By turning this part an owner raises and lowers a mower's cutting unit, which hangs on it with about 12 N and can push up with 97 N if the machine grounds on a stone. Taking the underside of the chassis lid as z 0, it turns in a bore from there to z 13, 22.6 mm wide at its mouth to lead the seal in, narrowing within 3 mm to 20.4 and then to 20.2 at the top, sealed by a 17 x 2 O-ring, and above that a knob with a 10.1 mm hexagon socket, 10 mm deep from z 14 to z 24, is held by a 3.9 mm screw. Below runs a nut 15 mm high with one turn of thread, 7.5 mm lead and 30° flanks, for a 24 mm spindle with a 19 mm root; its top must stop at z −3 and its bottom reaches z −48. We need 60,000 a year, without unscrewing moulds or machining.

A coarse thread turned by hand against nylon or the like should slide dry, so the spindle is acetal, injection moulded between two halves. A full thread would lock in such a mould. I cut flats 18.5 mm apart, just inside the 19 mm root, where the halves part, and the thread draws straight out on either side.

The flats cost about a third of the contact. What remains, roughly 90 mm², carries the 97 N at about 1 MPa.

A 28 mm flange does two jobs: its lower face stops the nut at z −3, and its upper face bears on the lid when a stone pushes up. The journal is 20 mm, with a groove that squeezes the O-ring by about a fifth. A 10 mm hexagon takes the knob, with a pilot hole for its screw. The spindle is hollow from below, 14 mm wide, so that no thick core sinks or warps as it cools.

The model, in build123d:

```python
"""Spindle. Heights are from the ground: the lid's underside, z 0 in the brief, lies at 176 here."""

import math
from build123d import *

PILOT = 3.2
CUT_TRAVEL = 15
YOKE_Z = 143
NUT_LENGTH = 15
LEAD, SPINDLE_D, ROOT_D, TOOTH_Z, SPINDLE_Z, SPINDLE_TOP = 7.5, 24, 19, 146.5, 128, 200
JOURNAL = 20
JOURNAL_TOP = 189
SEAL_Z = 182


def tan(degrees):
    return math.tan(math.radians(degrees))


def both(half):
    """A left half and its mirror image."""
    return list(half) + [(-p[0], *p[1:]) for p in reversed(half) if p[0]]


def polar(r, degrees):
    return r * math.cos(math.radians(degrees)), r * math.sin(math.radians(degrees))


def outline(corners, z=0, grow=0):
    """The closed wire through corners (x, y, radius) at height z, grown outward."""
    points, count = [Vector(c[0], c[1], z) for c in corners], len(corners)
    sense = math.copysign(1, sum(points[k - 1].cross(points[k]).Z for k in range(count)))
    ways = [(points[k] - points[k - 1]).normalized() for k in range(count)]
    runs = []
    for k, corner in enumerate(corners):
        a, b = ways[k], ways[(k + 1) % count]
        out = Vector(a.Y + b.Y, -a.X - b.X) * (sense / (1 + a.dot(b)))
        point, turn = points[k] + out * grow, math.atan2(a.cross(b).Z * sense, a.dot(b))
        if len(corner) > 2 and corner[2] and abs(turn) > 1e-4:
            r = max(corner[2] + math.copysign(1, turn) * grow, 0.4)
            leg = r * math.tan(abs(turn) / 2)
            runs.append((point - a * leg, point + (b - a).normalized() * (r / math.cos(turn / 2) - r), point + b * leg))
        else:
            runs.append((point,))
    edges = []
    for run, following in zip(runs, runs[1:] + runs[:1]):
        edges += [Edge.make_three_point_arc(*run)] if len(run) > 1 else []
        edges.append(Edge.make_line(run[-1], following[0]))
    return Wire(edges)


def ruled(*wires):
    return Solid.make_loft(list(wires), ruled=True)


def prism(corners, z0, z1, grow=0, draft=0):
    """The outline from z0 to z1, narrowing toward z1 by the draft angle."""
    if not draft:
        return Solid.extrude(Face(outline(corners, z0, grow)), (0, 0, z1 - z0))
    return ruled(outline(corners, z0, grow), outline(corners, z1, grow - abs(z1 - z0) * tan(draft)))


def plan(corners, z=0, grow=0):
    return Face(outline(corners, z, grow))


def section(profile):
    """A sketch of corners (r, z, radius) in the XZ plane."""
    return Face(Plane.XZ * outline(profile))


def turned(profile, at=(0, 0, 0)):
    return Pos(*at) * Solid.revolve(section(profile), 360, Axis.Z)


def pin(x, y, z0, z1, d, draft=0):
    """A round of diameter d at z0 that narrows toward z1."""
    return turned([(0, z0), (d / 2, z0), (d / 2 - abs(z1 - z0) * tan(draft), z1), (0, z1)], (x, y, 0))


def circle_of(r, count, start=0):
    return [polar(r, start + 360 * k / count) for k in range(count)]


def coil_of(profile, z, degrees):
    """A section (r, height), swept along the height thread from the +x side at z."""
    path = Edge.make_helix(LEAD, LEAD * degrees / 360, SPINDLE_D / 2, center=(0, 0, z))
    return Solid.sweep(section([(r, z + up) for r, up in profile]), Wire([path]), is_frenet=True)


def tooth(play, degrees, z):
    """What fills the groove of the thread, which has flanks of 30 degrees."""
    width = lambda r: 1.15 + (r - ROOT_D / 2) * tan(30) - play
    inner, outer = ROOT_D / 2 + play, SPINDLE_D / 2 + 0.8
    return coil_of([(inner, -width(inner)), (outer, -width(outer)), (outer, width(outer)), (inner, width(inner))], z, degrees)


def hexagon(across_flats):
    return circle_of(across_flats / math.sqrt(3), 6)


stop, r = YOKE_Z + NUT_LENGTH + CUT_TRAVEL, JOURNAL / 2
with BuildPart() as spindle:
    add(pin(0, 0, SPINDLE_Z, stop, SPINDLE_D))
    add([tooth(0, 360, TOOTH_Z + k * LEAD) for k in range(-3, 3)], mode=Mode.SUBTRACT)
    # Flats where the mould parts
    add(prism(both([(ROOT_D / 2 - 0.7, 14), (ROOT_D / 2 - 0.25, 0), (ROOT_D / 2 - 0.7, -14)]), SPINDLE_Z, stop), mode=Mode.INTERSECT)
    revolve(section([(0, stop), (14, stop), (14, stop + 2.7), (r, stop + 2.8), (r, SEAL_Z - 1.4), (8.6, SEAL_Z - 1.3), (8.6, SEAL_Z + 1.3), (r, SEAL_Z + 1.4),
                     (r, JOURNAL_TOP - 1.5), (r - 0.8, JOURNAL_TOP - 0.3), (0, JOURNAL_TOP)]), Axis.Z)
    extrude(plan(hexagon(10), JOURNAL_TOP - 1), SPINDLE_TOP - JOURNAL_TOP + 1)
    add([pin(0, 0, SPINDLE_Z, JOURNAL_TOP - 3.4, 14, 0.8), pin(0, 0, SPINDLE_TOP, JOURNAL_TOP - 1, PILOT, 0.5)], mode=Mode.SUBTRACT)

result = spindle.part
```
